On the roof of an unmanned tractor stand two posts, one for a warning beacon and one for an antenna, each a steel tube of 22 mm outside and 16 mm inside diameter. Each needs a base that holds it upright on the flat roof sheet and lets it be taken off from above; two M6 threads lie in the bar beneath, 26 mm to either side of the post's axis, and a lead comes up on that axis through a 14 mm hole, in a rubber sleeve that fills the hole and stands 6 mm out of the roof. The roof sheet is 2 mm thick and lies on soft foam; only a steel washer of 22 mm round each screw bears it up hard. Allow for a branch that drags with 100 N, 600 mm above the roof, in any direction, and for rain; the yearly need is 50.

A flat plate welded under the tube is the simplest removable base. I laser-cut it from 6 mm S355, 72 × 44 mm with 8 mm corners, and use the same piece for both posts.

The branch gives 100 N × 0.6 m = 60 N m. Tipping toward a long edge is the worse case for the screws. The foam gives way there, so the plate tips over the washers' rims, 11 mm from the screws' line: 60 / 0.011 m shared by two screws is 2.7 kN each, where an M6 of class 8.8 bears 11.6 kN. This twists the plate on either side of the tube with 30 N m, or 30,000 / (0.305 × 44 × 6²) = 62 MPa of shear. Tipping over a short edge, 62 mm from the far screw, presses that edge with 60 / 0.062 m = 970 N, 25 mm from the tube, and bends the plate with 970 × 25 / 264 = 92 MPa. S355 yields at 355 MPa in bending and at about 205 MPa in shear, so 6 mm is enough.

Two 6.6 mm holes clear the screws. The 14 mm centre hole takes the lead's rubber sleeve, which bars rain that creeps under the plate, and is smaller than the tube's bore, so the tube stands on a full ring of metal and is welded round the outside. The welded post is painted against rust.

The model, in FreeCAD:

```python
"""Post foot."""

import FreeCAD as App
import Part
from FreeCAD import Vector

CLEAR = {3: 3.4, 4: 4.5, 5: 5.5, 6: 6.6, 8: 9, 10: 11, 12: 13.5, 16: 17.5, 18: 20}  # clearance holes


def pair(u, v):
    return [(u, v), (-u, v)]


POST_FOOT_T = 6
POST_BOLT_X = 26
POST_BORE = 14


def holes(d, centres=((0, 0),)):
    return [Part.makeCylinder(d / 2, POST_FOOT_T, Vector(x, y, 0)) for x, y in centres]


foot = Part.makeBox(72, 44, POST_FOOT_T, Vector(-36, -22, 0))
corners = [
    e for e in foot.Edges
    if abs(abs(e.CenterOfMass.x) - 36) < 0.01 and abs(abs(e.CenterOfMass.y) - 22) < 0.01
]
foot = foot.makeFillet(8, corners)
foot = foot.cut(holes(POST_BORE) + holes(CLEAR[6], pair(POST_BOLT_X, 0)))

result = foot
Part.show(result)
```
